Three small air pumps stand upright in a cluster on a circuit board, on board a walking robot. They need a holder, so that their solder tags carry no load. Two holders are needed a year.
- Each pump weighs 60 g. Its motor can is 24.4 mm across and 32 mm high; the head above it is 27 mm across.
- Under each can, two tags stand 9 mm either side of its centre and go through the board. A 6.4 mm boss sits in the middle and stands out 1.7 mm; the board has a 7 mm hole for it.
- The metal cans must stay 1 mm off the board's copper.
- The board is 1.6 mm thick. It has a 3.2 mm hole at the cluster's centre and a 2.5 mm hole 7 mm from it.
- The pumps shake, and the robot steps twice in 3 s.
- The cluster should be as tight as the heads allow.

The heads set the spacing: with the pumps on a 15.7 mm radius their centres are 27.2 mm apart, which leaves 0.2 mm between heads. What remains between the cans is a three-pointed core, and that is the holder.

It is as tall as the cans, 32 mm, for a long bonded face. Its hollows have 0.05 mm of room for the adhesive, and a cable tie round the three cans can pull them against it. At the foot, 1 mm ledges keep the cans off the copper. They are rings with a 21.4 mm opening, so tags and boss pass freely.

A 2.2 mm peg in the board's smaller hole stops the holder from turning, and a 2.9 mm tapping screw from below goes into a 2.4 mm pilot hole. About 2.2 mm of wall is left round that hole at the narrowest place. PA12 takes such a screw without splitting, and powder printing makes the two pieces without a tool.

CAD program (build123d, mm):

```python
"""Pump cradle. Screwed to the circuit board. Three ledges keep the cans off the copper, and the cans are bonded and tied to the core between them."""

from build123d import *

M3_HOLE = 3.2
TAPPING = (2.9, 13)
TAPPING_PILOT = 2.4
LEAD_IN = 0.4
BOARD_T = 1.6
MOTOR_D = 24.4
MOTOR_L = 32
CLUSTER_R = 15.7
LEDGE_T, LEDGE_BORE, CORE_R, BOND = 1, 21.4, 9, 0.05            # the pumps' cradle
CRADLE_PEG = (-7, 0)
CRADLE_PEG_D = 2.2
DOWN = (Align.CENTER, Align.CENTER, Align.MAX)

seats = PolarLocations(CLUSTER_R, 3).local_locations
with BuildPart() as cradle:
    with BuildSketch():
        Circle(CORE_R)
        with Locations(seats):
            Circle(MOTOR_D / 2 + BOND, mode=Mode.SUBTRACT)
    extrude(amount=MOTOR_L)
    chamfer(cradle.edges().group_by(Axis.Z)[-1], LEAD_IN)
    with BuildSketch():
        Circle(CORE_R)
        with Locations(seats):
            Circle(MOTOR_D / 2 + BOND)
            Circle(LEDGE_BORE / 2, mode=Mode.SUBTRACT)
    extrude(amount=LEDGE_T)
    with Locations(CRADLE_PEG):
        Cylinder(CRADLE_PEG_D / 2, BOARD_T, align=DOWN)
    chamfer(cradle.edges().sort_by(Axis.Z)[0], LEAD_IN)
    with Locations(Rot(180, 0, 0)):
        CounterSinkHole(TAPPING_PILOT / 2, M3_HOLE / 2, depth=TAPPING[1], counter_sink_angle=90)

result = cradle.part
```
